Job: the left flank of a racing drone's battery bay. It holds the power socket's bracket against the pull of unplugging, 40 N shared by two flanks, so 20 N here, up or down.

Datum: x to the tail from the craft's centre, height from the top face of the plate below.
- Plate below: 1.5 mm thick, slots 7.3 x 2.2 mm at x = 0 and 18.
- Countersunk 2 mm screws from outside: cover (-9.5,3.5), (12.5,3.5), (-21,12.8); bulkhead (-47.5,29.3); bracket (56,39.8).
- Tabs coming through from inside: deck, 5.6 wide x 1.5 high, at (-16.5,15.75) and (17.5,15.75); bulkhead, 1.5 x 3, at (-47.5,23.5); bracket, 2.5 x 1.5, at (56,36).
- Aerial fork outside: M2 screw (27,13), 3 mm peg (27,18.5). Its 1.1 mm wire comes out at (23,31).
- Propellers sweep up to height 7 beyond x = ±38.
- 20,000 a year.

Everything meets this part flat on or edge on, so it is a plate: 2 mm phenolic laminate, routed. That thickness slips into the 2.2 mm slots below and takes the countersunk heads.

Two tabs 5.6 mm wide and 1.4 mm deep locate the lower edge and stay within the plate below. A round relief at each tab's root lets the edge seat fully, since a cutter can't leave a sharp inside corner. The deck's slots have rounded ends for the same reason.

The tabs from deck, bulkhead and bracket fix the position. The 20 N comes in through the bracket's tab and screw, and leaves through the deck's tabs and the three cover screws.

Only the middle reaches down to the plate below. Toward both ends the lower edge rises to 15 mm and more, well above the propellers' sweep. The upper rear window lets the aerial's wire out; the large one in the middle takes out weight. Sheet is left whole behind the aerial fork, where the 3.2 mm peg hole stops it from turning.

The model, in CadQuery:

```python
"""Left side plate. Lying flat, outer face up; y = 0 is the edge that stands on the plate below."""

import cadquery as cq


def shape(points, radius):
    """A polygon with round corners."""
    return cq.Sketch().polygon([*points, points[0]]).vertices().fillet(radius)


CLEAR = 2.2
SINK = 4
Z_ARM, PLATE, SHEET, WALL_H, Z_DECK = 22, 4, 1.5, 16.5, 59
Z_PLATE = Z_ARM + PLATE
Z_WALL = Z_PLATE + WALL_H
Z_TOP = Z_WALL + SHEET
SIDE_T = 2
TAB_PLAY = 0.2
FLOOR_TABS, DECK_TABS, TAB = (0, 18), (-16.5, 17.5), 5.6
COVER_SCREWS = [(-9.5, 3.5), (12.5, 3.5), (-21, 12.8)]
BULKHEAD_X = -47.5
BULKHEAD_SCREW = 12.8
BULKHEAD_TAB = 7
Z_BULKHEAD = Z_DECK + SHEET
BRACKET_X = 56
BRACKET_Z = 78.5
BRACKET_SCREW = 5.3
BRACKET_TAB = 1.5
FORK_X = 27
FORK_Z = 72
FORK_SCREW = -15
FORK_PEG = -9.5
PEG_D = 3
SIDE_SCREWS = [*COVER_SCREWS, (BULKHEAD_X, Z_BULKHEAD + BULKHEAD_SCREW - Z_TOP), (BRACKET_X, BRACKET_Z + BRACKET_SCREW - Z_TOP)]

slot = SHEET + TAB_PLAY
deck_y = Z_DECK + SHEET / 2 - Z_TOP
floor_relief = (TAB + 1.6) / 2
deck_relief = (TAB + TAB_PLAY - 1.6) / 2

outline = shape([(-52.5, 32.5), (-52.5, 19), (-28.5, 15.5), (-13.5, 0), (28, 0), (34, 16), (38, 23), (59.5, 32.5), (59.5, 43.3),
                 (18, 43.3), (-3, 36.5)], 1.2)
windows = [
    shape([(-37, 28), (-37, 24), (-33.5, 20.5), (-11, 22.5), (-11.5, 17.5), (-7, 6.5), (8.5, 6.5), (13, 10.5), (10.5, 17),
           (10.5, 22.5), (15, 24.5), (15, 28), (10, 31.5)], 1),
    shape([(21, 29.5), (29, 29.5), (44, 33.5), (44, 37), (21, 37)], 1),
]

plate = (
    cq.Workplane("XY")
    .placeSketch(outline)
    .extrude(SIDE_T)
    .pushPoints([(x, 0) for x in FLOOR_TABS])
    .rect(TAB, 2 * SHEET - TAB_PLAY)
    .extrude(SIDE_T)
)
for window in windows:
    plate = plate.cut(cq.Workplane("XY").placeSketch(window).extrude(SIDE_T))

plate = (
    plate.faces(">Z").workplane(origin=(0, 0, SIDE_T))
    # reliefs at the tabs' roots
    .pushPoints([(x + dx, 0) for x in FLOOR_TABS for dx in (-floor_relief, floor_relief)])
    .circle(1)
    .cutBlind(-SIDE_T)
    .pushPoints([(x, deck_y) for x in DECK_TABS])
    .rect(TAB - 1, slot)
    .cutBlind(-SIDE_T)
    # reliefs for the tabs' corners
    .pushPoints([(x + dx, deck_y) for x in DECK_TABS for dx in (-deck_relief, deck_relief)])
    .slot2D(slot + 1.6, 1.6, 90)
    .cutBlind(-SIDE_T)
    .pushPoints([(BULKHEAD_X, Z_BULKHEAD + BULKHEAD_TAB - Z_TOP)])
    .slot2D(3 + slot, slot, 90)
    .cutBlind(-SIDE_T)
    .pushPoints([(BRACKET_X, BRACKET_Z + BRACKET_TAB - Z_TOP)])
    .slot2D(2.5 + slot, slot)
    .cutBlind(-SIDE_T)
    .pushPoints(SIDE_SCREWS)
    .cskHole(CLEAR, SINK, 90)
    .pushPoints([(FORK_X, FORK_Z + FORK_SCREW - Z_TOP)])
    .hole(CLEAR)
    .pushPoints([(FORK_X, FORK_Z + FORK_PEG - Z_TOP)])
    .hole(PEG_D + TAB_PLAY)
)

result = plate
```
